Design the right-hand side frame of a tracked underwater robot, 30,000 a year. The datum is the front axle at the frame's inner face. The front wheel's bush, 18.7 mm in bore, is screwed on 31 mm outboard, where two keys 2.6 mm wide and 2.5 mm long, fore and aft, stop it turning; a jammed drive loads it with 620 N, 16 mm outboard. A rear-axle bush of 18.1 mm sits 350 back and 32.5 down. A brush mount with a 19.2 mm neck sits 19.7 ahead and 32.5 down, its screw 29 above; its block, 28 mm wide, lies on the inner face and reaches 6.5 above the front axle. The drive's housing, about 42.4 mm across, lies 36.4 back and 21 up, ends 2 mm inboard of the inner face, sends a 24 mm nose through the frame and must stay true to the wheel's gear. Chassis posts of 8.6 mm meet the frame 70 back (39.5 down, 34.5 up) and 262 back (41.5 and 11.5 down). The track runs from 8 mm outboard and must not walk inward. A cover with six 8.8 mm pegs seats 33 mm outboard. The pegs lie 98.3 back and 39.2 down, 101.1 back and 9.3 down, 103.9 back and 20.5 up, 282.9 back and 41.4 down, 285.7 back and 11.5 down, and 297.2 back and 27.7 down; all but the two on the cover's centre line, at 101.1 and 297.2 back, have a barb that catches 11 mm in. A float box is screwed on 12.8 mm outboard, 142 and 240 back, 28.5 down.

The 620 N on the wheel decides this part. Glass-filled PP, injection moulded, gives the stiffness and stands pool water. The plate is only 2.8 mm thick, so the load must not reach it at one spot.

The stub axle is 18.5 mm across and hollow. At its root, 7.4 mm from the load, it sees 4.6 N m on about 420 mm³, or 11 MPa. Its 28 mm foot runs on 11 mm past the inner face, cut flat 5 mm ahead of the axle to clear the brush mount. Five braces on both faces spread the moment toward the chassis screws; a sixth is cut short by the drive's bore.

A rim 7.5 mm high follows the inside of the track round both wheels and along the ground, and keeps its lugs from walking inward there; the upper run is free of it from about 130 to 330 back. An 11 mm collar fits round the drive's housing with about 0.2 mm of play all round, so the gears keep their distance. Two of the chassis posts enter a round socket and a slot: they locate the frame without fighting over tolerance. Tall sockets with an inner ledge take the cover's pegs.

The model, in CadQuery:

```python
"""Right frame. x runs rearward from the front axle, y up from the ground under the tracks, with the axle at y = 69.5, and z inboard from the frame's inner face.
Sizes whose names end in _X count from the robot's middle, 153 inboard of that face."""

from math import asin, atan2, cos, degrees, radians, sin, tan
import cadquery as cq

WALL = 2.5
DRAFT = 1.0
RIB_DRAFT = 0.6
INSIDE_R, ROOT_R = 1.2, 0.8  # in the corners between walls, and at the roots of ribs and bosses
PILOT_D, CLEAR_D, BOSS_D = 3.4, 4.6, 8.6  # 4.2 thread-forming screws
FRONT_R, REAR_R, WHEELBASE = 69.5, 37, 350
TRACK_STRETCH = 1.5  # the track is moulded short and stretched on; at its free length, each end lies so far inside its wheel
TRACK_RUN = WHEELBASE - 2 * TRACK_STRETCH
TRACK_AT = (TRACK_STRETCH, FRONT_R)
TILT = degrees(atan2(FRONT_R - REAR_R, TRACK_RUN))
WHEEL_X = 162
BUSH_D, STUB_D, STUB_END_X = 24, 18.5, 184
SOCKET_END_X = 186
SOCKET_D = 9
SOCKET_LEDGE = 11
COVER_PEGS = [(100, -30), (100, 0), (100, 30), (284, -15), (284, 15), (297, 0)]  # along and across the track's centre line
MODULE = 2
RING_TEETH, PINION_TEETH, BRUSH_TEETH = 54, 12, 16
PINION_ANGLE = 30
BRUSH_ANGLE = 180 + degrees(asin((FRONT_R - REAR_R) / (MODULE * (RING_TEETH - BRUSH_TEETH) / 2)))  # the brush lies at the rear axle's height
PINION_AT = (MODULE * (RING_TEETH - PINION_TEETH) / 2 * cos(radians(PINION_ANGLE)), FRONT_R + MODULE * (RING_TEETH - PINION_TEETH) / 2 * sin(radians(PINION_ANGLE)))
BRUSH_AT = (MODULE * (RING_TEETH - BRUSH_TEETH) / 2 * cos(radians(BRUSH_ANGLE)), FRONT_R + MODULE * (RING_TEETH - BRUSH_TEETH) / 2 * sin(radians(BRUSH_ANGLE)))
REAR_AT = (WHEELBASE, REAR_R)
MOUNT_DISC_X = 132
MOUNT_SCREW_Z = 66
FRAME_X, FRAME_T, FRAME_RIM, FRAME_R, FRAME_LOW = 153, 2.8, 7.5, 61, 6.5
FRAME_PLAN = [(-FRAME_R, FRAME_LOW, 61), (WHEELBASE + 30.5, FRAME_LOW, 30), (WHEELBASE + 30.5, 66.3, 30), (150, 76, 12), (132, 108.8, 12), (-FRAME_R, 141.5, 60)]
FRAME_HOOD = [(-33, 77, 2), (-19, 77, 2), (-19, 93, 2), (-33, 93, 4)]
FRAME_SCREWS = [(70, 30), (70, 104), (262, 28), (262, 58)]
FRAME_PILOTS, PILOT_H = FRAME_SCREWS[1:3], 3
STUB_RIBS = (100, 130, 170, 210)  # from the stub axle to the frame's rim; the brush mount's screw lies between the last two
STUB_BRACES, BRACE_H = [(30, 62), (75, 35), (270, 45), (295, 50), (320, 70), (345, 90)], 11  # angle and reach
PLATE_Y = 191
PLATE_Z = 41
PLATE_L = 84
PLATE_EAR = 49
PLATE_EAR_Z = 10
CAP_R = 21.45


def slope(angle):
    return tan(radians(angle))


def polar(r, angle, centre=(0, 0)):
    return (centre[0] + r * cos(radians(angle)), centre[1] + r * sin(radians(angle)))


def post(at, z0, z1, d, draft=RIB_DRAFT):
    """A round boss or core pin, d across at its start and narrowing by its draft."""
    start, way, length = cq.Vector(*at, z0), cq.Vector(0, 0, 1 if z1 > z0 else -1), abs(z1 - z0)
    if not draft:
        return cq.Solid.makeCylinder(d / 2, length, start, way)
    return cq.Solid.makeCone(d / 2, d / 2 - length * slope(draft), length, start, way)


def turned(section, at=(0, 0)):
    """A section of (r, z) points revolved about an upright axis."""
    return cq.Workplane("XZ", origin=(*at, 0)).polyline(section).close().revolve(360, (0, 0, 0), (0, 1, 0)).val()


def inside_corners(body, where):
    """The inside corners of a body whose middles lie where that is true."""
    solid = body.val()

    def chosen(edge):
        middle = edge.positionAt(0.5)
        if not where(middle):
            return False
        faces = edge.ancestors(solid, "Face").Faces()
        if len(faces) != 2:
            return False
        a, b = (face.normalAt(middle) for face in faces)
        # beside an inside corner there is material, beside an outside one there is none
        return degrees(a.getAngle(b)) > 30 and solid.isInside(middle + (a - b) * 0.02)

    return body.edges().filter(chosen)


def at_level(*heights):
    return lambda p: any(abs(p.z - z) < 0.01 for z in heights)


def rectangle(length, width, r=0, at=(0, 0)):
    return [(at[0] + sx * length / 2, at[1] + sy * width / 2, r) for sx, sy in ((1, -1), (1, 1), (-1, 1), (-1, -1))]


def corners(points, grow=0):
    """Start, middle and end of each rounded corner of a polygon of (x, y, radius), grown outward."""
    spots = [cq.Vector(p[0], p[1], 0) for p in points]
    hand = 1 if sum(a.cross(b).z for a, b in zip(spots, spots[1:] + spots[:1])) > 0 else -1
    out = []
    for k, p in enumerate(points):
        a, b = (spots[k] - spots[k - 1]).normalized(), (spots[(k + 1) % len(spots)] - spots[k]).normalized()
        turn = atan2(a.cross(b).z, a.dot(b))
        tip = spots[k] + cq.Vector(a.y + b.y, -a.x - b.x, 0) * (hand * grow / (1 + a.dot(b)))
        r = max(p[2] + grow * hand * (1 if turn > 0 else -1), 0.3) if len(p) > 2 and p[2] else 0
        leg = r * tan(abs(turn) / 2)
        out.append((tip - a * leg, tip + (b - a).normalized() * (r / cos(turn / 2) - r), tip + b * leg))
    return out


def outline(points, z, grow=0):
    bends, edges = corners(points, grow), []
    for bend, following in zip(bends, bends[1:] + bends[:1]):
        if (bend[0] - bend[2]).Length > 1e-6:
            edges.append(cq.Edge.makeThreePointArc(*bend))
        edges.append(cq.Edge.makeLine(bend[2], following[0]))
    return cq.Wire.assembleEdges(edges).moved(cq.Location(cq.Vector(0, 0, z)))


def prism(points, z0, z1, draft=DRAFT, grow=0):
    """A rounded polygon drawn at z0 and extruded to z1, narrowing by its draft."""
    first = outline(points, z0, grow)
    if not draft:
        return cq.Solid.extrudeLinear(first, [], cq.Vector(0, 0, z1 - z0))
    return cq.Solid.makeLoft([first, outline(points, z1, grow - abs(z1 - z0) * slope(draft))], True)


def rib(a, b, z0, z1, thick=1.8):
    """A drafted rib from a to b, with its root at z0."""
    side = cq.Vector(a[1] - b[1], b[0] - a[0], 0).normalized() * (thick / 2)
    return prism([(p[0] + s * side.x, p[1] + s * side.y) for p, s in ((a, 1), (a, -1), (b, -1), (b, 1))], z0, z1, RIB_DRAFT)


def group(solids):
    return cq.Workplane("XY").newObject(solids)


def peg_places():
    """Where the track cover's pegs meet the side frame, as (x, y)."""
    c, s = cos(radians(TILT)), sin(radians(TILT))
    return [(TRACK_AT[0] + a * c + b * s, TRACK_AT[1] - a * s + b * c) for a, b in COVER_PEGS]


def side_frame():
    """The left frame, from which the right one is mirrored: x runs rearward, y up, and z outward from its inner face."""
    r, plan, hood, ledge = FRAME_R, FRAME_PLAN, FRAME_HOOD, SOCKET_END_X - FRAME_X - SOCKET_LEDGE
    axle, stub_end, socket_end, foot = (0, FRONT_R), STUB_END_X - FRAME_X, SOCKET_END_X - FRAME_X, WHEEL_X - 0.4 - FRAME_X
    grid = [((268, z), (316, z)) for z in (12.5, 62)] + [((y, 12.5), (y, 62)) for y in (270, 308, 316)] + [((304, REAR_R), (WHEELBASE - 11, REAR_R))]
    recess = group([prism(plan, FRAME_T, FRAME_RIM + 1, -2, -2.7)]).faces("<Z").edges().fillet(INSIDE_R)
    frame = (
        group([prism(plan, FRAME_RIM, 0, 2)])
        .faces("<Z").edges().fillet(4)
        .cut(recess)
        .union(group([prism(hood, 1, MOUNT_DISC_X + 2 - FRAME_X, DRAFT)]))
    )
    # stub axle, rear bearing, sockets, bosses and ribs
    frame = frame.union(group(
        [post(axle, 1, foot, BUSH_D + 4), post(axle, WHEEL_X - FRAME_X, stub_end, STUB_D),
         post(axle, 1, WHEEL_X - FRAME_X, STUB_D + 0.2), post(REAR_AT, 1, FRAME_RIM, 23), post(REAR_AT, 1, -7, 23)]
        + [post(at, 1, socket_end, SOCKET_D + 6) for at in peg_places()]
        + [post((PLATE_Y + s * PLATE_EAR, PLATE_Z), 1, FRAME_T + PLATE_EAR_Z, BOSS_D) for s in (-1, 1)]
        + [rib(a, b, 1, FRAME_RIM + 8 * (b[0] < 320)) for a, b in grid]
        + [rib(polar(13, a, axle), polar(r - 1, a, axle), 2, FRAME_RIM) for a in STUB_RIBS]
    ))
    # the stub's foot runs on inward, and braces on both faces lead its load toward the frame's screws
    frame = frame.union(group(
        [post(axle, 1, -BRACE_H, BUSH_D + 4)]
        + [rib(polar(13, a, axle), polar(reach, a, axle), 1, z) for a, reach in STUB_BRACES for z in (FRAME_RIM, -BRACE_H)]
    ))
    frame = inside_corners(frame, lambda p: at_level(FRAME_T)(p) and p.x < PLATE_Y + PLATE_L / 2 + 15).fillet(ROOT_R)
    frame = inside_corners(frame, lambda p: p.z < -1).fillet(INSIDE_R)
    frame = inside_corners(frame, lambda p: at_level(0)(p) and p.x > -15).fillet(ROOT_R)
    frame = frame.cut(group([prism(rectangle(12, 32, 0, (-11, FRONT_R)), 0, -BRACE_H - 1, -RIB_DRAFT)]))  # room for the brush mount
    # a socket and a slot take two of the chassis posts, and locate the frame
    for at, stretch in zip(FRAME_PILOTS, (0, 2)):
        socket = rectangle(BOSS_D + 0.2 + stretch, BOSS_D + 0.2, BOSS_D / 2, at)
        frame = (
            frame.union(group([prism(socket, 1, -PILOT_H, DRAFT, 2)]))
            .cut(group([prism(socket, 0, -PILOT_H, -RIB_DRAFT), prism(socket, 0.8 - PILOT_H, -PILOT_H - 0.1, -35)]))
        )
    return frame.cut(group(
        [prism(hood, FRAME_RIM + 1, MOUNT_DISC_X + 4.2 - FRAME_X, DRAFT, -2.1), post(REAR_AT, FRAME_RIM, -8, 18), post(BRUSH_AT, -1, FRAME_RIM + 1, 19.3, 0),
         turned([(4.05, -BRACE_H - 1), (BUSH_D / 2 - 0.4, -BRACE_H - 1), (BUSH_D / 2 - 0.6, foot - WALL), (STUB_D / 2 - 2.3, foot - WALL),
                 (STUB_D / 2 - 2.5, stub_end - 4), (4.55, stub_end - 4)], axle),
         post(axle, -BRACE_H - 1, stub_end - 15, 9.5), post(axle, stub_end + 1, stub_end - 16, PILOT_D)]
        + [prism(rectangle(5, 2.8, 0, (s * (STUB_D / 2 - 0.7), FRONT_R)), stub_end - 2.7, stub_end + 1, 0) for s in (-1, 1)]
        + [post(at, socket_end, FRAME_T, SOCKET_D) for at in peg_places()]
        + [turned([(0, -1), (5.45, -1), (5.2, ledge - 0.45), (4.2, ledge + 0.1), (0, ledge + 0.1)], at) for at in peg_places()]
        + [post((PLATE_Y + s * PLATE_EAR, PLATE_Z), FRAME_T + PLATE_EAR_Z + 1, -1, PILOT_D) for s in (-1, 1)]
        + [post(at, -1, FRAME_T + 1, CLEAR_D, 0) for at in FRAME_SCREWS + [(BRUSH_AT[0], MOUNT_SCREW_Z)]]
    ))


# a collar carries the drive's housing, so that the pinion stays in mesh
bore, collar = CAP_R - 0.15, BRACE_H
result = (
    side_frame().mirror("XY")
    .union(group([post(PINION_AT, -1, collar, 2 * bore + 5.6)]))
    .cut(group([turned([(0, -FRAME_RIM - 1), (bore + 0.1, -FRAME_RIM - 1), (bore, -FRAME_T - 1), (bore + 0.15, collar - 0.8),
                        (bore + 0.95, collar), (0, collar)], PINION_AT)]))
)
```
